The rear body of a delivery robot is made of separate 3 mm ABS panels. This part joins the rear panel to the left one from inside, out of sight.

- The panels meet with a 0.6 mm gap on an upright line 235 left of the centreline, just where the nearly flat rear wall starts to turn into a corner of 112 radius.
- The wall leans forward 4.8 degrees. Between heights 572 and 797 it is sunk by 16, with a sloping ramp 32 high above and below. From about 865 up it rounds inward into a shoulder, at a radius of 40.
- Below, another skin laps the inside up to 499. Above, a plate lies at 891.
- A hand may pull on a panel's edge with 200 N.
- Outdoor heat and damp; 20 a year.

The strip has to follow a leaning wall, two ramps, the start of a corner and, in its top 11 mm, the start of the shoulder, so bent sheet would not lie flat on both panels. Sintered PA12 takes the shape straight from the wall's inner face and needs no tool.

It is 40 wide, about 20 on each panel, and runs from 501 to 876, clear of the lap below and the plate above. That gives each panel some 20 × 375 = 7,500 mm² of glue, so a 200 N pull spread along the joint means under 0.03 MPa. Peel at one end is worse and needs a test.

At 5 mm it is thicker than the 3 mm panels, so it sets the line of the joint and not they. The face stands 0.1 off the wall for the glue.

The model, in build123d:

```python
"""Left joint strip."""

from functools import cache
from itertools import pairwise
from math import asin, atan2, cos, degrees, radians, sin, tan
from build123d import *

FRONT = 1
REAR = -1
LEFT = 1
BOTH = (1, -1)
BOND = 0.1  # glue line
DECK_Z = 350
WALL = 3
SEAM_X, SEAM_GAP, BODY_HALF = 130, 0.6, 354
SIDE_DRAFT = 1.1  # the side walls close in from the seam to leave their tools
SKIRT_Z, BELT_Z, EAVE_Z, ROOF_Z = DECK_Z, 487, 900, 978
REACH = {FRONT: 343, REAR: 579}  # from the seam, at the belt line
LEAN = {FRONT: 14.8, REAR: 4.8}
TUCK = {FRONT: 2.2, REAR: 5.6}
CORNER = {FRONT: 125, REAR: 112}
BOW = {FRONT: 1050, REAR: 2500}
PAST = 60  # each half's shape runs on past the seam
RECESS, RECESS_Z, RAMP, RAMP_R = 16, (572, 797), 32, 20  # the sunk field: its depth, its heights, its ramps' height and their rounding
SHOULDER, SHOULDER_Z, SHOULDER_R = 10, 872, 40
SKIRT_IN = 23
SKIRT_HEM = 12
LAP = 12
SHOULDER_LINE = [(0, SHOULDER_Z), (2 * SHOULDER, 2 * EAVE_Z - SHOULDER_Z)]
SKIRT_LINE = [(SKIRT_IN + 14, SKIRT_Z - SKIRT_HEM), (SKIRT_IN, SKIRT_Z + SKIRT_HEM), (WALL + 0.35, BELT_Z), (WALL - 0.15, BELT_Z + 2 * LAP)]  # it widens all the way up, to leave a hollow tool
FIELD_LINE = [(0, RECESS_Z[0] - RAMP), *((RECESS, z) for z in RECESS_Z), (0, RECESS_Z[1] + RAMP)]
REAR_SEAM_Y, JOINT_STRIP_W, JOINT_STRIP_T, JOINT_STRIP_Z = 235, 40, 5, (BELT_Z + LAP + 2, 876)  # the rear half is formed as three shallow panels


def rounded(points):
    """An outline through (x, y) or (x, y, corner radius)."""
    corners, arcs = [Vector(p[:2]) for p in points], []
    for before, p, after, point in zip(corners[-1:] + corners, corners, corners[1:] + corners[:1], points):
        u, v = (p - before).normalized(), (after - p).normalized()
        back = sum(point[2:]) * tan(radians(u.get_angle(v) / 2))
        arcs.append((p - u * back, p + v * back, u))
    with BuildSketch() as outline:
        with BuildLine():
            for (start, end, heading), (following, _, _) in pairwise(arcs + arcs[:1]):
                if start != end:
                    TangentArc(start, end, tangent=heading)
                if end != following:
                    Line(end, following)
        make_face()
    return outline.sketch


def plan(end, z, inset, past=PAST, level=None, tucked=False):
    """The front or rear half of the body's outline at height z: drafted sides, round corners, a bowed end."""
    lean, tuck = tan(radians(LEAN[end])), tan(radians(TUCK[end]))
    reach = REACH[end] - inset - (lean * LAP + tuck * max(BELT_Z - z, 0) if tucked else lean * (z - BELT_Z))
    corner, bow, draft = CORNER[end] - inset, BOW[end] - inset, radians(SIDE_DRAFT)
    normal, hub = Vector(sin(draft), cos(draft)), Vector(reach - bow, 0)
    side = BODY_HALF * cos(draft) - inset
    angle = asin((side - corner - hub.dot(normal)) / (bow - corner)) - draft
    ray = Vector(cos(angle), sin(angle))
    points = [Vector(-past, (side + past * normal.X) / normal.Y), hub + ray * (bow - corner) + normal * corner, hub + ray * bow]
    a, b, c = [(SEAM_X + end * p.X, end * p.Y) for p in points]
    d, e, f = [(x, -y) for x, y in (c, b, a)]
    with BuildSketch(Plane.XY.offset(z if level is None else level)) as outline:
        with BuildLine():
            Line(f, e)
            RadiusArc(e, d, -corner)
            RadiusArc(d, c, -bow)
            RadiusArc(c, b, -corner)
            Polyline(b, a, f)
        make_face()
    return outline.sketch


def moved_in(line, wall):
    """A wall line of (inset, z), moved inward square to itself."""
    slopes = [atan2(b[0] - a[0], b[1] - a[1]) for a, b in pairwise(line)]
    mitres = [(wall / cos((t - s) / 2), (s + t) / 2) for s, t in pairwise([slopes[0], *slopes, slopes[-1]])]
    return [(inset + k * cos(m), z - k * sin(m)) for (inset, z), (k, m) in zip(line, mitres)]


def hull(end, line, wall, blends):
    """Half of the body along a wall line, or the room inside that wall. Blends: (row, radius, negative if hollow)."""
    rows = moved_in(line, wall)
    with BuildPart() as part:
        loft([plan(end, z, inset, PAST + wall, tucked=line is SKIRT_LINE) for inset, z in rows], ruled=True)
        for row, radius in blends:
            crease = part.edges().filter_by(lambda e: all(abs((e @ t).Z - rows[row][1]) < 0.01 for t in (0, 0.5, 1)))
            fillet(crease.filter_by(lambda e: end * (e.center().X - SEAM_X) > 1 - PAST), abs(radius - wall))
    return part.part


def on_side(end, hand, s, z=0, inset=0):
    """A place on a side wall, s from the seam: its y points outward, its z up."""
    draft = radians(SIDE_DRAFT)
    turn = degrees(atan2(-end * sin(draft), hand * cos(draft)))
    return Pos(SEAM_X + end * s, hand * (BODY_HALF - s * tan(draft)), z) * Rot(0, 0, turn) * Pos(0, -inset, 0)


def between(end, low, high):
    """All that lies on one side of the seam, between two heights."""
    return Solid.make_box(1000, 1000, high - low, Plane((SEAM_X + 500 * (end - 1) + end * SEAM_GAP / 2, -500, low)))


@cache
def white(end, wall=0):
    low, high = RECESS_Z
    if end == REAR:
        line = [(0, BELT_Z - 30), *FIELD_LINE, *SHOULDER_LINE]
        return hull(end, line, wall, [(1, RAMP_R), (2, -RAMP_R), (3, -RAMP_R), (4, RAMP_R), (5, SHOULDER_R)])
    a, b, c, d = [(-inset, z) for inset, z in moved_in([(-RECESS, low - 2 * RAMP), (RECESS, low), (RECESS, high), (-RECESS, high + 2 * RAMP)], wall)]
    field = Solid.extrude((Plane.YZ.offset(-400) * rounded([a, (*b, RAMP_R + wall), (*c, RAMP_R + wall), d])).face(), (800, 0, 0))
    with BuildPart() as part:
        add(hull(end, [(0, BELT_Z - 30), *SHOULDER_LINE], wall, [(1, SHOULDER_R)]))
        add([on_side(end, hand, 0) * field for hand in BOTH], mode=Mode.SUBTRACT)
        fillet(part.edges(Select.NEW).filter_by(lambda e: e.center().X > SEAM_X - PAST + 1), RAMP_R - wall)
    return part.part


def rear_panel(right, left, layer=(0, WALL), heights=(BELT_Z, EAVE_Z)):
    """The rear half's wall, or a layer behind it, between two planes along the robot."""
    with BuildPart() as part:
        add(white(REAR, layer[0]))
        add(white(REAR, layer[1]), mode=Mode.SUBTRACT)
        add(between(REAR, *heights), mode=Mode.INTERSECT)
        with Locations((0, (right + left) / 2)):
            Box(1000, abs(left - right), 2 * ROOF_Z, mode=Mode.INTERSECT)
    return part.part


hand = LEFT

result = rear_panel(hand * REAR_SEAM_Y - JOINT_STRIP_W / 2, hand * REAR_SEAM_Y + JOINT_STRIP_W / 2, (WALL + BOND, WALL + BOND + JOINT_STRIP_T), JOINT_STRIP_Z)
```
